Sixty of these small stops a year fix the position of a thin aluminium tray in a milling fixture, to a repeat of 0.05 mm, among coolant and chips. Each stands in a reamed 5 mm hole, 8 mm deep, in an aluminium block; taking the block's face as zero, the inner face of the tray's rim must rest 5 mm from the hole's axis, the rim's lower edge hangs at 0.5 mm and the tray's web at 5 mm. A pusher presses the rim against the stop with up to 121 N between heights 0.5 and 2.5 mm, and the operator may lay the tray down up to 1.75 mm out of place.

The face that the rim touches must not wear, so the stop is 420 stainless, turned soft, hardened and then ground on head and shank.

The head is 10 mm in diameter, which puts its side 5 mm from the axis whichever way it is turned. It stays straight up to 2.5 mm, the full height of the push. Above that a 2 mm cone catches a tray laid 1.75 mm aside and guides it down. The top ends at 4.5 mm, 0.5 mm under the web.

The shank is 0.03 mm oversize for a press fit and 7 mm long. A round undercut of 0.5 mm radius under the head gives the grinding wheel its run-out and avoids a sharp corner in quenching. It leaves a neck of 4.03 mm: 121 N x 3 mm / 6.4 mm³ = 57 MPa, low for hardened steel.

The part in OpenSCAD (millimetres):

```openscad
// Datum stop.

$fn = 96;

LEAD = 0.5;
PRESS = 0.03;
STOP_D = 10;
STOP_H = 4.5;
STOP_LEAD = 2;
STOP_SHANK_D = 5;
STOP_SHANK_L = 7;
STOP_RELIEF_R = 0.5;  // round undercut, for quench and grinding wheel

shank = (STOP_SHANK_D + PRESS) / 2;
r = STOP_D / 2;

module stop() {
    relief = [for (a = [270 : -360 / $fn : 90])
        [shank + STOP_RELIEF_R * cos(a), STOP_RELIEF_R * (sin(a) - 1)]];
    rotate_extrude()
        polygon(concat(
            [[0, -STOP_SHANK_L], [shank - LEAD, -STOP_SHANK_L], [shank, LEAD - STOP_SHANK_L]],
            relief,
            [[r, 0], [r, STOP_H - STOP_LEAD], [r - STOP_LEAD, STOP_H], [0, STOP_H]]
        ));
}

stop();
```
